We need the right half of the hollow body of a 3.5 kg hand-thrown aircraft, 1,500 a year. Datum: x right from the split plane, y forward, z up.

- Left half: glued on at x = 0.
- Wing root rib: at x = 74, 250 chord, leading edge at y 5, z 121.5, 3° nose-up. Sleeves Ø16 and Ø10 pass 72 and 150 behind that edge. A connector with a 28 × 9 flange and a Ø10.5 screw boss reach in through the flank 42 and 112 behind it.
- Nose cup: Ø79, 27.5 deep, at y 228, z 88.
- Tail socket: 46 × 56, 26 deep, at y -585, z 72. Its M3 screw, at y -575, z 68, is reached through the flank.
- 3 mm plates: upright at y -153.5, -59 and 188; flat with tops at z 56 and 82.
- Ø3 stiffening rods: along the flank at z 66 and 76.
- Hatches: y 22 to 175, -190 to -8, -380 to -256.
- Belly skid: flat at z 19.
- Push button: y -172, z 85; Ø10 body, Ø12 rim, cap 3 high. A gripping hand must not press it.
- Antenna: Ø12 on a Ø6.35 shank, upright in the split plane at y -418, seated at z 131.
- Vent filters: 20 × 30, in the belly at y 133 and -415.
- Latch catches: in the middle of both ends of each hatch opening, tongue 12 × 2, 8 deep.

It holds a 66 × 44 battery, lands on grass and must be light, lightest at the tail.

The body is large, must be light and has many seats inside, so I mould it in rigid polyurethane foam in a shut mould that opens sideways. The wall is 8 mm, thinning to 6 mm behind y = -480 to keep weight out of the tail.

The antenna's block and the blocks of the three lower peg sockets run on from the split face to the flank, so that the half can leave that mould. The antenna needs a block only 12 mm deep and the sockets 10 mm, but the hollow behind such short blocks, 9 to 12 mm high, would trap the core.

Three hatches remove much of the roof. I leave solid bridges of foam between them, and ledges inside the flank carry the stiffening rods past the front and rear openings.

The plates are already glued into the left half when this one closes, so it must find all of them at once. At the split face the slots for the upright plates flare by 1.5 mm a side over their first 4 mm, and seven conical sockets in the split face take locating pegs. The upright slots are 3.1 mm wide, which leaves 0.05 mm a side for glue.

The button sits in a well 14 mm across and 6 mm deep, backed by a boss. Its 3 mm cap stays about 3 mm below the skin, out of reach of a flat palm.

The model, in build123d:

```python
"""Fuselage right."""

import functools
import math
from build123d import *

ADD, CUT, KEEP = Mode.ADD, Mode.SUBTRACT, Mode.INTERSECT
HERE = Location()
FORWARD = Plane(origin=(0, 0, 0), x_dir=(-1, 0, 0), z_dir=(0, 1, 0))  # cross-sections: the sketch's y is up
GLUE = 0.05  # bond line, a side
PLY = 3
HULL = [
    (-850, 7, 59, 78, 2.3, 66),
    (-800, 14, 47, 86, 2.3, 60),
    (-720, 22, 40, 95, 2.4, 58),
    (-650, 28, 36, 103, 2.4, 63),
    (-585, 33, 33, 111, 2.5, 68),
    (-480, 44, 27, 124, 2.5, 74),
    (-400, 55, 23, 137, 2.6, 80),
    (-320, 65, 19, 155, 2.6, 87),
    (-240, 70, 17, 165, 2.6, 91),
    (-120, 72, 16, 168, 2.6, 92),
    (20, 71, 17, 166, 2.6, 92),
    (100, 67, 22, 159, 2.5, 91),
    (165, 59, 30, 149, 2.3, 90),
    (205, 52, 37, 140, 2.1, 89),
    (228, 46, 42, 134, 2, 88),
]
WALL, TAIL_WALL, TAIL_WALL_Y = 8, 6, -480  # thinner toward the tail, for the balance
NOSE_Y = HULL[-1][0]
NOSE_Z = HULL[-1][5]
BELLY_Z = 19
HATCHES = {
    "front": ((22, 134), (175, 120), 0, (22, 18)),
    "centre": ((-190, 146), (-8, 146), 0, (11, 11)),
    "rear": ((-380, 89), (-256, 102), 30, (57, 52)),
}
HATCH_R = 10
BRIDGES = (((175, 197), 117), ((-8, 22), 133), ((-222, -190), 134))  # solid foam between the hatches: y, underside
PEGS = ((188, 127), (7, 143), (-208, 145), (-366, 131), (60, 31), (-200, 28), (-460, 36))
PEG_D, PEG_TIP, PEG_H = 6, 3.5, 5
LEAD_IN, LEAD_IN_L = 1.5, 4  # flare at the mouth of each slot in the foam, a side
VENTS_Y = (133, -415)
VENT_SIZE = (20, 30, 5)
STIFFENER_D = 3
STIFFENERS = {"front": ((47, 185, 76), (63, -50, 76)), "rear": ((64, -160, 66), (29, -545, 66))}
BUTTON_AT, BUTTON_D, BUTTON_WELL = (-172, 85), 12, (14, 6)  # its well, across and deep, keeps the cap 3 mm under the thrower's grip
ANTENNA_Y = -418
ANTENNA_Z = 131
ANTENNA_D = 12
LATCH_W = 12
CATCH_T = 2
CATCH_TONGUE = 8
CATCH_TONGUE_Z = -2
CATCH_BED = 22
WING_AT = Location((0, 5, 121.5), (3, 0, 0))
STUB_X, RIB_T = 74, 2
JOINT_X = STUB_X + RIB_T
ROOT_X = JOINT_X + RIB_T
KINK_X, CAMBER = 420, 0.035
EDGE_T = 3  # trailing edges are blunt so that the foam fills them
WING = [(ROOT_X, 0, 250, 0, 0.13), (KINK_X, 0, 250, 0, 0.13), (910, -42, 204, 29, 0.13)]
JOINERS = {"main": (-72, 14, 12, 400), "rear": (-150, 8, 6, 300)}
SLEEVE_WALL = 0.9
SLEEVE_PLAY = 0.2
WING_PLUG_AT, WING_SCREW_AT = (-42, 6.5), (-112, 7)
BOSS_D, BOSS_H = 10.5, 10
PLUG_H = 9
PLUG_FLANGE = 28
TAIL_Y, TAIL_Z = -585, 72
COUPLING_W = 42
COUPLING_H = 52
COUPLING_R = 12
COUPLING_L = 24
COUPLING_T = 2
TAIL_SCREW_Y = -575
TAIL_SCREW_Z = 68
TRAY_Z, TRAY_INSET = 56, 5
BULKHEADS_Y, BULKHEAD_TOP, BULKHEAD_INSET = (-59, -153.5), 141, 6
BATTERY_Y = 188
NOSE_BULKHEAD_TOP = BRIDGES[0][1] + 2
SHELF_Y, SHELF_Z, SHELF_L = -305, 82, 36
CAMERA_Y = 252
GIMBAL_MOTOR_L = 12
YOKE_BACK = 3
YOKE_Y = -24
BASE_T = 2.5
DAMPER_L = 8
BASE_Y = CAMERA_Y + YOKE_Y - YOKE_BACK - GIMBAL_MOTOR_L - BASE_T
CUP_T, CUP_R = 2, 39.5
CUP_Y = BASE_Y - DAMPER_L - CUP_T


def pad(x, y, z, mode=ADD, at=HERE):
    """A block or pocket between three pairs of faces."""
    with Locations(at * Pos(sum(x) / 2, sum(y) / 2, sum(z) / 2)):
        Box(abs(x[1] - x[0]), abs(y[1] - y[0]), abs(z[1] - z[0]), mode=mode)


def prism(plane, corners, span, mode=ADD):
    """A polygon drawn on the plane and extruded between two offsets."""
    with BuildSketch(plane.offset(span[0])) as outline:
        Polygon(*corners, align=None)
    extrude(outline.sketch, span[1] - span[0], dir=plane.z_dir, mode=mode)


def along(a, b):
    """The frame at a whose z points to b."""
    return Location(Plane(origin=a, z_dir=Vector(b) - Vector(a)))


def pin(a, b, d, mode=ADD, at=HERE):
    """A boss or hole from a to b."""
    with Locations(at * along(a, b)):
        Cylinder(d / 2, math.dist(a, b), align=(Align.CENTER, Align.CENTER, Align.MIN), mode=mode)


def groove(a, b, d, toward, depth=20, mode=ADD):
    """The round-bottomed bed of a rod from a to b, open toward one side."""
    way = (Vector(b) - Vector(a)).normalized()
    with BuildSketch(Plane(origin=a, x_dir=Vector(toward) - way * way.dot(Vector(toward)), z_dir=way)) as bed:
        Circle(d / 2)
        Rectangle(depth, d, align=(Align.MIN, Align.CENTER))
    extrude(bed.sketch, math.dist(a, b), dir=way, mode=mode)


def both(size, middle=0):
    return (middle - size / 2, middle + size / 2)


def row_at(rows, place):
    """A table's row between two of its rows."""
    a, b = next(((a, b) for a, b in zip(rows, rows[1:]) if place <= b[0]), rows[-2:])
    return tuple(u + (v - u) * (place - a[0]) / (b[0] - a[0]) for u, v in zip(a, b))


def oval(y, half, low, high, n, mid, inset=0):
    """A cross-section of the fuselage."""
    points = []
    for k in range(24):
        c, s = -math.cos(k * math.pi / 12), math.sin(k * math.pi / 12)
        r = (abs(c) ** n + abs(s) ** n) ** (-1 / n)
        points.append(Vector((half - inset) * r * c, y, mid + ((high - mid if s > 0 else mid - low) - inset) * r * s))
    return Wire([Edge.make_spline(points, periodic=True, parameters=list(range(25)))])


def half_width(y, z, inset=0):
    _, half, low, high, n, mid = row_at(HULL, y)
    return (half - inset) * (1 - (abs(z - mid) / ((high - mid if z > mid else mid - low) - inset)) ** n) ** (1 / n)


@functools.cache
def hull(inset=0, tail_inset=None):
    """The fuselage from nose to tail, or the room at that depth inside it."""
    return Solid.make_loft([oval(*row, tail_inset if tail_inset and row[0] <= TAIL_WALL_Y else inset) for row in HULL if row[1] > inset + 2])


def foil_point(station, u, side, camber=0):
    """A point of a four-digit wing section at the share u of its chord: upper face (1), mean line (0) or lower face (-1)."""
    x, lead, chord, rise, thick = station
    half = 5 * thick * chord * (0.2969 * u**0.5 - 0.126 * u - 0.3516 * u**2 + 0.2843 * u**3 - 0.1036 * u**4) + EDGE_T / 2 * u
    mean = camber * chord * (u * (0.8 - u) / 0.16 if u < 0.4 else (0.2 + 0.8 * u - u * u) / 0.36)
    return Vector(x, lead - u * chord, rise + mean + side * half)


def foil(station, camber=0):
    points = [foil_point(station, 1 - math.cos(k * math.pi / 24), -1 if k > 0 else 1, camber) for k in range(-12, 13)]
    return Wire([Edge.make_spline(points, parameters=list(range(25))), Edge.make_line(points[-1], points[0])])


def root_section(x):
    return Face(foil((x, *WING[0][1:]), CAMBER))


def hatch_frame(name):
    """At the rear corner of the sill, z the way the hatch lifts."""
    rear, _, lean, _ = HATCHES[name]
    return Pos(0, *rear) * Rot(-lean, 0, 0)


def sill_end(name):
    end = (hatch_frame(name).inverse() * Pos(0, *HATCHES[name][1])).position
    return end.Y, end.Z


def latch_frames(name):
    """In the hatch's frame: on each end face, y into the hatch."""
    (y, z), (rear, front) = sill_end(name), HATCHES[name][3]
    return [Pos(0, 0, rear), Pos(0, y, z + front) * Rot(0, 0, 180)]


def hatch_outline(name, gap=0, lift=0, mode=ADD, at=HERE):
    """The side view of a hatch, right across the fuselage."""
    y, z = sill_end(name)
    with BuildSketch(Plane(at * Plane.YZ.location)) as outline:
        Polygon((gap, lift + gap * z / y), (y - gap, lift + z - gap * z / y), (y - gap, 150), (gap, 150), align=None)
        fillet(outline.vertices().sort_by(Axis.Y)[:2], HATCH_R if HATCHES[name][2] else HATCH_R / 2)
    extrude(outline.sketch, 120, both=True, mode=mode)


def sleeve_d(name):
    return JOINERS[name][1] + SLEEVE_PLAY + 2 * SLEEVE_WALL


def joiner_at(name, x=0):
    """A point of a joiner's axis in the wing's frame; the sleeves lie on the wing's cover."""
    return (x, JOINERS[name][0], sleeve_d(name) / 2 + GLUE)


def coupling_cup(grow, y, mode=ADD, round_end=0):
    """The tapered cup of the tail coupling, grown from the socket's bore, forward from the tail's seam."""
    with BuildPart() as cup:
        with BuildSketch(FORWARD.offset(TAIL_Y)):
            with Locations((0, TAIL_Z)):
                RectangleRounded(COUPLING_W + 2 * grow, COUPLING_H + 2 * grow, COUPLING_R + grow)
        extrude(amount=y, taper=1)
        if round_end:
            fillet(cup.faces().sort_by(Axis.Y)[-1].edges(), round_end)
    add(cup.part, mode=mode)


def cup_radius(y):
    """The nose frame's cup narrows aft by 1 degree."""
    return CUP_R - (NOSE_Y - y) * math.tan(math.radians(1))


def bulkhead_outline(grow=0, y=sum(BULKHEADS_Y) / 2, top=BULKHEAD_TOP):
    with BuildSketch() as outline:
        add(FORWARD.to_local_coords(Face(oval(0, *row_at(HULL, y)[1:], BULKHEAD_INSET - grow))))
        Rectangle(200, top + grow, align=(Align.CENTER, Align.MIN), mode=KEEP)
    return outline.sketch


def nose_bulkhead_outline(grow=0):
    return bulkhead_outline(grow, BATTERY_Y + PLY / 2, NOSE_BULKHEAD_TOP)


def flare(slot):
    """Corners of the lead-in where a slot opens in the half's mating face."""
    low, high = slot
    return [(0, low - LEAD_IN), (LEAD_IN_L, low), (LEAD_IN_L, high), (0, high + LEAD_IN)]


def tray_seat(places, top):
    """The slot in both walls for a tray, flared at its mouth."""
    prism(Plane.XY, tray_outline(places, top - PLY, GLUE), (top - PLY, top + GLUE))
    levels = ((top - PLY - LEAD_IN, -LEAD_IN - LEAD_IN_L), (top - PLY, -LEAD_IN), (top + GLUE, -LEAD_IN), (top + LEAD_IN, -LEAD_IN - LEAD_IN_L))
    add(Solid.make_loft([Wire.make_polygon([(x, y, z) for x, y in tray_outline(places, top - PLY, grow)]) for z, grow in levels], ruled=True))


def tray_outline(places, z, grow=0):
    """Corners of a tray that is let into both walls."""
    right = [(round(half_width(y, z, TRAY_INSET)) + grow, y) for y in places]
    return right + [(-x, y) for x, y in right[::-1]]


BATTERY_TRAY_STATIONS = (BULKHEADS_Y[0] + PLY, 20, 100, 165, BATTERY_Y)


@functools.cache
def fuselage_room():
    """The hollow of the right half, less its bridges, ledges and pads."""
    with BuildPart() as room:
        add(hull(WALL, TAIL_WALL))
        pad((-5, 90), (TAIL_Y + COUPLING_L + COUPLING_T, CUP_Y + 5), (BELLY_Z + WALL, 200), KEEP)
        with BuildPart(mode=CUT):
            for y, z in BRIDGES:
                pad((-10, 90), y, (z, 200))
            rear, front = (hatch_frame("rear") * f for f in latch_frames("rear"))
            pad((-90, 90), (-22, 0), (-CATCH_BED, 60), at=rear)
            pad((-90, 90), (-22, 0), (-CATCH_BED, 60), at=front)
            # The blocks of antenna and lower pegs reach the flank: a hollow behind them would trap the mould's core
            pad((-10, 90), both(26, ANTENNA_Y), (ANTENNA_Z - 14, 200))
            for y, z in PEGS[4:]:
                pad((-10, 90), both(18, y), (0, z + 8))
            for a, b in STIFFENERS.values():
                prism(Plane.XY, [(a[0] - 1.5, a[1]), (90, a[1]), (90, b[1]), (b[0] - 1.5, b[1])], both(10, a[2]))
    return room.part


@functools.cache
def fuselage_half():
    """The right half without what only one side has."""
    with BuildPart() as half:
        add(hull())
        extrude(root_section(STUB_X).moved(WING_AT), 30, dir=(-1, 0, 0))
        pad((0, 90), (TAIL_Y + COUPLING_T, NOSE_Y + 1), (BELLY_Z, 200), KEEP)
        add(fuselage_room(), mode=CUT)
        with BuildPart(mode=CUT):
            for name in HATCHES:
                hatch_outline(name, at=hatch_frame(name))
                for frame in latch_frames(name):
                    at, slot, depth = hatch_frame(name) * frame, both(CATCH_T + 2 * GLUE, CATCH_TONGUE_Z), CATCH_TONGUE + 0.5
                    pad(both(LATCH_W + 2), (-depth, 1), slot, at=at)
                    prism(Plane(at * Plane.XZ.location), flare(slot), (-1, depth))
                    prism(Plane(at * Plane.XZ.location), [(-x, z) for x, z in flare(slot)], (-1, depth))
        with BuildPart(mode=CUT):  # seats of the frames and trays
            for y, outline in (*((y, bulkhead_outline(GLUE)) for y in BULKHEADS_Y), (BATTERY_Y, nose_bulkhead_outline(GLUE))):
                extrude(FORWARD.offset(y - GLUE) * outline, PLY + 2 * GLUE, dir=(0, 1, 0))
                box = outline.bounding_box()
                prism(Plane.XY, flare((y - GLUE, y + PLY + GLUE)), (box.min.Y, box.max.Y))
            tray_seat(BATTERY_TRAY_STATIONS, TRAY_Z)
            tray_seat(both(SHELF_L + 0.2, SHELF_Y), SHELF_Z)
            coupling_cup(COUPLING_T + GLUE, COUPLING_L + COUPLING_T + 1)
            with Locations(FORWARD.offset(CUP_Y).location * Pos(0, NOSE_Z)):
                Cone(cup_radius(CUP_Y) + GLUE, cup_radius(NOSE_Y + 1) + GLUE, NOSE_Y + 1 - CUP_Y, align=(Align.CENTER, Align.CENTER, Align.MIN))
            pad(both(2.4), (NOSE_Y - 13, NOSE_Y + 1), (NOSE_Z - CUP_R - 2.2, NOSE_Z))
            for a, b in STIFFENERS.values():
                groove(a, b, STIFFENER_D + 2 * GLUE, (-1, 0, 0), 5)
        with BuildPart(mode=CUT):  # ways through the wall
            for name in JOINERS:
                pin(joiner_at(name, 30), joiner_at(name, 90), sleeve_d(name) + 2 * GLUE, at=WING_AT)
            pad((30, 90), both(PLUG_FLANGE + 1, WING_PLUG_AT[0]), both(PLUG_H + 1, WING_PLUG_AT[1]), at=WING_AT)
            pin((30, *WING_SCREW_AT), (90, *WING_SCREW_AT), BOSS_D + 0.4, at=WING_AT)
            pin((30, *WING_SCREW_AT), (STUB_X - BOSS_H, *WING_SCREW_AT), 20, at=WING_AT)
            pin((15, TAIL_SCREW_Y, TAIL_SCREW_Z), (50, TAIL_SCREW_Y, TAIL_SCREW_Z), 8)
            pin((0, ANTENNA_Y, 100), (0, ANTENNA_Y, 150), 6.35 + 2 * GLUE)
            pin((0, ANTENNA_Y, ANTENNA_Z), (0, ANTENNA_Y, 150), ANTENNA_D + 0.4)
            for y in VENTS_Y:
                pad(both(VENT_SIZE[0]), both(VENT_SIZE[1], y), (0, 46))
    return half.part


def pegs(places, mode):
    """Locating cones on a half's mating face, or their sockets."""
    grow = 0.1 * (mode == CUT)
    with Locations([Plane.YZ.location * Pos(y, z, 0) * Rot(180 * (mode == ADD), 0, 0) for y, z in places]):
        Cone(PEG_D / 2 + grow, PEG_TIP / 2 + grow, PEG_H + 3 * grow, align=(Align.CENTER, Align.CENTER, Align.MIN), mode=mode)


BUTTON_X = round(half_width(*BUTTON_AT)) - BUTTON_WELL[1]

with BuildPart() as shell:
    add(fuselage_half())
    pegs(PEGS, CUT)
    pin((BUTTON_X - WALL, *BUTTON_AT), (BUTTON_X, *BUTTON_AT), BUTTON_WELL[0] + WALL)  # boss
    pin((50, *BUTTON_AT), (90, *BUTTON_AT), BUTTON_D - 2 + 2 * GLUE, CUT)
    pin((BUTTON_X, *BUTTON_AT), (90, *BUTTON_AT), BUTTON_WELL[0], CUT)

result = shell.part
```
